A corner post of the light cage above a vending vehicle's deck. It holds up the roof and, on one side, a door.

- Datum: the top of the aluminium foot plate that it stands on.
- Above: a roof rail's underside at 671 mm, also aluminium.
- Outboard face: a 3 mm plastic cladding lies flat on it. Cladding and hinges are held by M5 screws on the face's middle line, at 96, 156, 546 and 606 mm.
- Door: 12 kg, its centre 480 mm from the hinges. Someone may lean on its open edge with 300 N, 930 mm out.
- The screws can be reached only from outside.
- Quantity: 1,200 a year.

A leaning hand and the door's weight make 300 x 0.93 + 118 x 0.48 = 336 N·m, which the hinges, 450 mm apart, turn into a pair of 750 N. The post, held at both ends, bends with about 63 N·m.

Square tube of 30 x 3 mm has about 1,930 mm³ where a screw hole weakens it, so it sees at most some 33 MPa. The threads set its size more than strength does. With no access from inside, M5 rivet nuts must go in from the front. They need a firm wall to clamp, and they reach 12 mm into the tube, which is 24 mm clear inside.

6063-T6 is a stock extrusion that welds to the other aluminium pieces. The post is sawn to 671 mm and gets four 7 mm holes in one wall. All four posts are drilled alike, so any of them fits any corner.

The model, in build123d:

```python
"""Cage post, lying along x about its middle: it stands on the foot plate with its end at x = -335.5, and its outboard face looks toward +z."""

from build123d import *

ADD = Mode.ADD
CUT = Mode.SUBTRACT
HEADER_Z = 1277
HINGE_Z = (730, 1180)


def across(axis, at=0.0):
    """The plane square to an axis: sketches on it read (y, z), (x, z) or (x, y)."""
    return {"x": Plane.YZ.offset(at), "y": Plane.XZ.offset(-at), "z": Plane.XY.offset(at)}[axis]


def prism(sketch, axis, start, end, mode=ADD):
    """Extrudes a sketch along an axis."""
    way = Vector(*(float(axis == a) for a in "xyz"))
    extrude(across(axis, start) * sketch, amount=abs(end - start), dir=way * (1 if end > start else -1), mode=mode)


def discs(d, spots=((0, 0),)):
    with BuildSketch() as s:
        with Locations(*spots):
            Circle(d / 2)
    return s.sketch


def holes(d, axis, start, end, spots=((0, 0),)):
    prism(discs(d, spots), axis, start, end, CUT)


HINGE_SCREWS = [(1008, z + dz) for z in HINGE_Z for dz in (-30, 30)]
RIVET_NUTS = {5: (7, 12), 6: (9, 14)}  # hole and length; they give thin walls their threads
DECK_Z = 595
DECK_T = 3
DECK_TOP = DECK_Z + DECK_T


def tube_section(side, wall):
    with BuildSketch() as s:
        RectangleRounded(side, side, 2 * wall)
        RectangleRounded(side - 2 * wall, side - 2 * wall, wall, mode=CUT)
    return s.sketch


def tube(side, wall, length):
    """Square tube along x, about its middle."""
    with BuildPart() as p:
        prism(tube_section(side, wall), "x", -length / 2, length / 2)
    return p.part


def drilled_tube(side, wall, length, d, spots):
    """The same, with holes in its upper wall."""
    plain = tube(side, wall, length)
    with BuildPart() as p:
        add(plain)
        holes(d, "z", 0, side, [(x, 0) for x in spots])
    return p.part


CAGE = 30
CAGE_WALL = 3
FOOT_T = 6
CAGE_Z = HEADER_Z - 2
POST_L = CAGE_Z - DECK_TOP - FOOT_T

middle = CAGE_Z - POST_L / 2

result = drilled_tube(CAGE, CAGE_WALL, POST_L, RIVET_NUTS[5][0], [z - middle for x, z in HINGE_SCREWS])
```
